A benchtop placement machine stands on a welded box. This piece closes the box's left side, where a bank of tape reels cuts into the machine. Distances are from the machine's middle, heights from the bench.

- Deck: underside 150 mm up. Its left edge is 298 mm out, but only 165 mm out from 250 mm in front to 168 mm behind. That notch must stay free.
- Deck screws: M4, 151 mm out, 100 mm in front and behind; 150 N downwards in all.
- Floor: underside 20 mm up.
- End panels: the inner faces of their returns are 338.5 mm out and end 302 mm in front and behind.
- Three circuit boards face the reels, each on two M3 points 122 mm apart, 95 mm up. Their middles are 178 and 41 mm in front and 96 mm behind.
- Cables pass 5 mm in front, 55 mm up, through a grommet for a 22 mm hole.
- Indoor use; 400 a year.

The wall has to step round the notch, hold up the deck and carry three boards. One strip of 1.5 mm DC01 does it with six upright bends. It is laser-cut and folded, then welded to the floor and panels, so there are no corner seams to fit along the side.

The long face stands 162 mm out, 3 mm behind the notch's edge, so that weld distortion doesn't push it into the reel bank. At its top an 18 mm flange, 290 mm long, turns inwards under the deck. With 150 N at the screw line, 10 mm from the wall, the bend sees 1,500 N mm on 109 mm³, or 14 MPa. Slots at the flange's ends let it fold without tearing.

A 1.5 mm sheet holds only two turns of an M4 thread, so the deck holes are 5.4 mm for clinch nuts. The board holes are 4.2 mm for clinch standoffs, which keep the boards off the metal.

CAD program (CadQuery, mm):

```python
"""Left wall."""

import cadquery as cq

SIDES = (-1, 1)
CLINCH = {3: (4.2, 6.3, 1.5), 4: (5.4, 7.9, 2), 6: (8.7, 11, 4)}  # shank, body, height
STANDOFF_D = 4.2
HALF_W = 340
HALF_D = 340
FOOT_H = 20
SHEET = 1.5
BEND_R = 1.5
DECK_Z, DECK_T, DECK_X = 165, 15, 298
RIM_Z = DECK_Z - DECK_T
FRAME_W = 38  # width of the end panels' returns
RETURN_Y = HALF_D - FRAME_W
BANK_X, BANK_REAR, BANK_FRONT = 165, 168, {-1: -250, 1: -170}  # the deck's notches for the feeder banks
WALL_BACK = 3  # the base stands back from the notches
WAIST_X = BANK_X - WALL_BACK
FLANGE_W, FLANGE_HOLE = 18, 11
WAIST_SCREW_Y = (-100, 100)
WAIST_FLANGE_Y = 145
BUS_Y = {-1: (-178, -41, 96), 1: (-95, 85)}
BUS_Z = 95
BUS_HOLES = 122
GROMMET_Y, GROMMET_Z, GROMMET_HOLE = -5, 55, 22


def strip(points, t, r):
    """Section of a sheet that is bent square at each point; the metal lies left of the way, r is the inside radius."""
    path = [cq.Vector(*p) for p in points]
    ways = [(b - a).normalized() for a, b in zip(path, path[1:])]
    lefts = [cq.Vector(-w.y, w.x) * t for w in ways]
    other = [path[0] + lefts[0], *(p + a + b for p, a, b in zip(path[1:], lefts, lefts[1:])), path[-1] + lefts[-1]]
    section = cq.Sketch().polygon([(p.x, p.y) for p in path + other[::-1] + path[:1]])
    for k, (a, b) in enumerate(zip(ways, ways[1:]), 1):
        outside, inside = (path[k], other[k]) if a.cross(b).z > 0 else (other[k], path[k])
        for corner, radius in ((outside, r + t), (inside, r)):
            section = section.reset().vertices(cq.selectors.NearestToPointSelector(corner.toTuple())).fillet(radius)
    return section.reset()


def wall_path(side):
    front, rear = BANK_FRONT[side] - WALL_BACK, BANK_REAR + WALL_BACK
    return [(HALF_W - SHEET, -RETURN_Y), (DECK_X, -RETURN_Y), (DECK_X, front), (WAIST_X, front), (WAIST_X, rear), (DECK_X, rear), (DECK_X, RETURN_Y), (HALF_W - SHEET, RETURN_Y)]


def base_wall(side):
    knee = RIM_Z - BEND_R - 2 * SHEET
    wall = (
        cq.Workplane("XY", origin=(0, 0, FOOT_H))
        .placeSketch(strip(wall_path(side), SHEET, BEND_R))
        .extrude(RIM_Z - FOOT_H)
    )
    # bend reliefs
    wall = wall.cut(
        cq.Workplane("XY", origin=(WAIST_X, 0, knee))
        .box(10, 2 * WAIST_FLANGE_Y + 4, RIM_Z - knee, centered=(True, True, False))
    )
    flange = (
        cq.Workplane("XZ")
        .placeSketch(strip([(WAIST_X, knee), (WAIST_X, RIM_Z), (WAIST_X - FLANGE_W, RIM_Z)], SHEET, BEND_R))
        .extrude(WAIST_FLANGE_Y, both=True)
    )
    screw_holes = (
        cq.Workplane("XY", origin=(0, 0, RIM_Z))
        .pushPoints([(WAIST_X - FLANGE_HOLE, y) for y in WAIST_SCREW_Y])
        .circle(CLINCH[4][0] / 2)
        .extrude(-SHEET)
    )
    bus_holes = (
        cq.Workplane("YZ", origin=(WAIST_X, 0, 0))
        .pushPoints([(y + s * BUS_HOLES / 2, BUS_Z) for y in BUS_Y[side] for s in SIDES])
        .circle(STANDOFF_D / 2)
        .extrude(-SHEET)
    )
    grommet_hole = (
        cq.Workplane("YZ", origin=(WAIST_X, 0, 0))
        .center(GROMMET_Y, GROMMET_Z)
        .circle(GROMMET_HOLE / 2)
        .extrude(-SHEET)
    )
    return wall.union(flange).cut(screw_holes).cut(bus_holes).cut(grommet_hole)


result = base_wall(-1).mirror("YZ")
```
